Counterweight for a small forklift: six equal pieces, stacked, at least 290 kg together. That makes 1,200 pieces a year, and price per kilogram matters most. The bench hoist lifts 60 kg.

The stack stands on the floor of a steel body. Measured from the steering column's axis, the body's walls are 315 mm ahead, 240 mm behind and 156 mm to each side. The column's housing, 110 mm in diameter, rises 266 mm above the floor and has a weld round its foot. A steering gear turns 286 mm above the floor, and its pinion, 140 mm ahead of the axis, 283 mm above it. Two M16 rods stand on the centre line, 250 mm ahead of the axis and 175 mm behind it, and tie the stack down. Pieces are lowered in from above. Nobody sees them afterwards.

Heavy plate bought by weight and flame-cut is the cheapest mass here: it needs no pattern, and at 7.85 kg/dm³ steel packs more into the room than cast iron. The grade is S235, since the plate carries only what is stacked on it and the pull of the rods.

Six plates of 45 mm stand 270 mm high, 16 mm below the gear and 13 mm below its pinion. Each is 300 × 534 mm, with 6 mm left at the sides and rear and 15 mm in front, so a rough-cut plate on a hoist still goes in. After its holes it weighs 51 kg, or 308 kg for the six.

The 134 mm hole leaves 12 mm round the housing, which also clears the weld at its foot. The two rod holes are drilled to 17.5 mm, as they are too fine for a flame cut in this thickness. Corners have a 15 mm radius.

The part in build123d (millimetres):

```python
"""Ballast plate. y runs rearward from the front axle, so the steering column's axis is at y = 1250; z = 0 is the plate's underside."""

from build123d import *

CLEAR = {4: 4.5, 5: 5.5, 6: 6.6, 8: 9, 10: 11, 12: 13.5, 16: 17.5}
WHEELBASE = 1250
BALLAST_W = 300
BALLAST_Y0 = 950
BALLAST_Y1 = 1484
BALLAST_T = 45
BALLAST_HOLE = 134
TIE_BOLTS = [(0, 1000), (0, 1425)]


def holes(points, d):
    """Through holes along Z."""
    with Locations(*points):
        Hole(d / 2)


def block(x, y, z, mode=Mode.ADD):
    """A box between the ends of three ranges."""
    with Locations((min(x), min(y), min(z))):
        Box(*(abs(b - a) for a, b in (x, y, z)), align=Align.MIN, mode=mode)


with BuildPart() as p:
    block((-BALLAST_W / 2, BALLAST_W / 2), (BALLAST_Y0, BALLAST_Y1), (0, BALLAST_T))
    fillet(p.edges().filter_by(Axis.Z), 15)
    holes([(0, WHEELBASE)], BALLAST_HOLE)
    holes(TIE_BOLTS, CLEAR[16])

result = p.part
```
